A robotic mower's battery, 115 × 100 × 70 mm and 1.65 kg, goes in from below, and this part closes the opening and carries the battery level with the top of the 4 mm floor. From the opening's centre, the opening is 116 × 101 mm with a 40 mm wide bay on each side out to 90 mm, a foam seal 3 mm thick and 5.4 mm wide runs round its edge, and eight screw bosses lie at (±34, ±59.5) and (±80, ±29) mm. The floor round it is 210 mm wide and 140 mm long, but from 45 mm behind the centre a tail panel leaves only ±73 mm of width, and 65 mm of length; bumps load the hatch with up to five times the battery's weight, wet grass brushes it, and 20 are needed a year.

For 20 a year the hatch is printed in ASA with thick walls and sealed with epoxy paint, since printed layers alone may weep.

The plate is 4 mm thick and reaches 14 mm past the opening, which covers the seal and all eight screws. Outside the seal a raised rim, 2 mm high, bottoms on the floor. It squeezes the 3 mm foam to 2 mm however hard the screws are tightened.

The battery has to stand 6 mm above the plate: 2 mm for the seal's gap and 4 mm for the floor. Five ribs, 3 mm wide and 24 mm apart, reach up through the opening and carry it. They also stiffen the plate against the 1.65 × 9.81 × 5 = 81 N of a bump. At 98 mm long they clear the opening's 101 mm. The hatch is printed flat on its outer face, with the ribs on top: nothing overhangs, and the layers run along the ribs, so that a bump doesn't pull them apart.

CAD program (CadQuery, mm):

```python
"""Battery hatch, drawn upside down: the origin is the opening's centre on the floor's underside, and z points down."""

import cadquery as cq

TUB_WALL = 4
GASKET_GAP = 2
BATTERY = (115, 100, 70)
OPENING = [(58, 50.5), (90, 20)]  # half sizes of the two rectangles that make the cross
CORNER, INNER_CORNER = 4, 15
SCREWS = [(34, -59.5), (80, -29), (80, 29), (34, 59.5)]  # half of them
HATCH, HATCH_RIM, HATCH_SEAL = 4, 14, 5.4
SIDES = (1, -1)


def both(spots):
    """Each spot and its twin across the centre plane."""
    return [(side * u, v) for u, v in spots for side in SIDES]


def hatch_block(grow, height):
    """The opening's outline, moved outward and raised from z = 0."""
    (u, long_v), (long_u, v) = [(a + grow, b + grow) for a, b in OPENING]

    def is_inner(edge):
        spot = edge.Center()
        return abs(spot.x) < u + 0.1 and abs(spot.y) < v + 0.1

    return (
        cq.Workplane("XY")
        .rect(2 * u, 2 * long_v)
        .extrude(height)
        .union(cq.Workplane("XY").rect(2 * long_u, 2 * v).extrude(height))
        .edges("|Z")
        .filter(lambda edge: not is_inner(edge))
        .fillet(CORNER + grow)
        .edges("|Z")
        .filter(is_inner)
        .fillet(INNER_CORNER - grow)
    )


def hatch_plate(hole):
    """A hatch over a face at z = 0."""
    holes = cq.Workplane("XY").pushPoints(both(SCREWS)).circle(hole / 2).extrude(GASKET_GAP + HATCH)
    return (
        hatch_block(HATCH_RIM, GASKET_GAP + HATCH)
        .cut(hatch_block(HATCH_SEAL + 0.8, GASKET_GAP))
        .cut(holes)
    )


# the battery stands on these ribs
ribs = (
    cq.Workplane("XY", origin=(0, 0, -TUB_WALL))
    .rarray(24, 1, 5, 1)
    .rect(3, BATTERY[1] - 2)
    .extrude(TUB_WALL + GASKET_GAP)
)

result = hatch_plate(4).union(ribs)
```
